Background: in a chain load binder, a turning barrel draws in two eye screws. This piece is the barrel's right-hand nut and mouth. All z are measured from the barrel's middle.

- It joins the barrel's tube at z = 72, on a ring 41.7 mm outside and 34.4 mm inside, of a boron steel like 23MnB4.
- The screw is 1 inch, 5 threads an inch, ACME, right hand. With the binder closed its tip is at z = 0, and its thread groove passes the +x side at whole multiples of 5.08 mm.
- The screw runs out 101.6 mm. There a 5 mm cross pin, 25 mm long and 4 mm from the tip, must come up against this piece.
- The pin must pass freely until then. It goes in with the binder closed, through a 5.3 mm hole in the tube at z = 4.
- The screw's full thread starts 8.5 mm from its tip.
- Tension is 40.9 kN, with no yielding at twice that, at which every binder is proof loaded.
- Mud and grit reach the thread.
- 30,000 a year.

The cross pin fixes the nut's inner face: 101.6 + 4 + 2.5 = 108.1 mm from the middle. From there the thread runs to the mouth at 127 mm. With the screw fully out, 15.4 mm of full thread still engages, at about 80 MPa of shear.

Behind the nut a 27 mm bore clears the 25 mm pin and gives the threading tool a run-out. The neck outside is 33 mm, leaving 283 mm² and 145 MPa at working load, or 290 MPa at proof load. Between z = 75 and 100 the outside tapers up to the tube, with large rounds at both ends of the taper.

I cold form it from 23MnB4, much the same steel as the tube's, so that it welds and hardens with it. The butt weld lies 36 mm from the thread. The grooves sit half a pitch off the screw's, so that the threads mesh with the binder closed, and have 0.3 mm of play for coating and grit. The piece is round, so its thread is timed to the pin's hole at welding: a gauge screw, pegged through that hole, sets the angle before the end is tacked. A 1.5 mm long chamfer leads the screw in.

CAD program (CadQuery, mm):

```python
"""Right barrel end."""

from math import radians, tan
import cadquery as cq

MAJOR, PITCH, THREAD_ANGLE = 25.4, 5.08, 29
MINOR, PITCH_D = MAJOR - PITCH, MAJOR - PITCH / 2
NUT_ROOT = MAJOR + 0.5
ROOT_FLAT = 1.9  # leaves 0.3 of end play for quench, zinc and grit: a little looser than class 2G
TAKE_UP = 203.2
LEAD_IN = 1.5  # chamfer where each thread starts
STOP_AT = 4
STOP_D = 5
BARREL_L, BARREL_D, END_D, END_BREAK = 254, 41.7, 33, 0.8
SEAM_AT, TAPER_FROM, TAPER_TO, TAPER_ROUND, TAPER_COVE = 72, 75, 100, 30, 100
TUBE_D, TUBE_WALL, ROOM_D = 42.4, 4, 27  # the tube as drawn, and the clearance bore behind each nut
TUBE_BORE = TUBE_D - 2 * TUBE_WALL
NUT_AT = TAKE_UP / 2 + STOP_AT + STOP_D / 2
NUT_GROOVE = 20.5 * PITCH, 26.5 * PITCH  # half a pitch off the screw's


def thread_grooves(root, crest, start, end):
    """A right-hand ACME groove, turn by turn; its middle passes +x at z = start."""
    mouth = crest + (0.4 if crest > root else -0.4)
    wide = ROOT_FLAT + abs(mouth - root) * tan(radians(THREAD_ANGLE / 2))
    corners = [(root, -ROOT_FLAT), (mouth, -wide), (mouth, wide), (root, ROOT_FLAT)]
    helix = cq.Wire.makeHelix(PITCH, PITCH, PITCH_D / 2)
    turn = (
        cq.Workplane("XZ")
        .polyline([(d / 2, w / 2) for d, w in corners])
        .close()
        .sweep(helix, isFrenet=True, clean=False)
        .val()
    )
    turns = range(round((end - start) / PITCH))
    return cq.Workplane().newObject([turn.moved(cq.Location((0, 0, start + k * PITCH))) for k in turns])


def end_section():
    points = [
        (TUBE_BORE / 2, SEAM_AT),
        (BARREL_D / 2, SEAM_AT),
        (BARREL_D / 2, TAPER_FROM),
        (END_D / 2, TAPER_TO),
        (END_D / 2, BARREL_L / 2 - END_BREAK),
        (END_D / 2 - END_BREAK, BARREL_L / 2),
        (ROOM_D / 2, BARREL_L / 2),
        (MINOR / 2, BARREL_L / 2 - LEAD_IN),
        (MINOR / 2, NUT_AT),
        (ROOM_D / 2, NUT_AT),
        (ROOM_D / 2, TAPER_TO - TUBE_WALL),
        (TUBE_BORE / 2, TAPER_FROM),
    ]
    return (
        cq.Sketch()
        .polygon(points + points[:1])
        .vertices(cq.selectors.NearestToPointSelector((BARREL_D / 2, TAPER_FROM, 0)))
        .fillet(TAPER_ROUND)
        .reset()
        .vertices(cq.selectors.NearestToPointSelector((END_D / 2, TAPER_TO, 0)))
        .fillet(TAPER_COVE)
        .reset()
    )


def make_right_end():
    end = cq.Workplane("XZ").placeSketch(end_section()).revolve(360, (0, 0, 0), (0, 1, 0))
    return end.cut(thread_grooves(NUT_ROOT, MINOR, *NUT_GROOVE))


result = make_right_end()
```
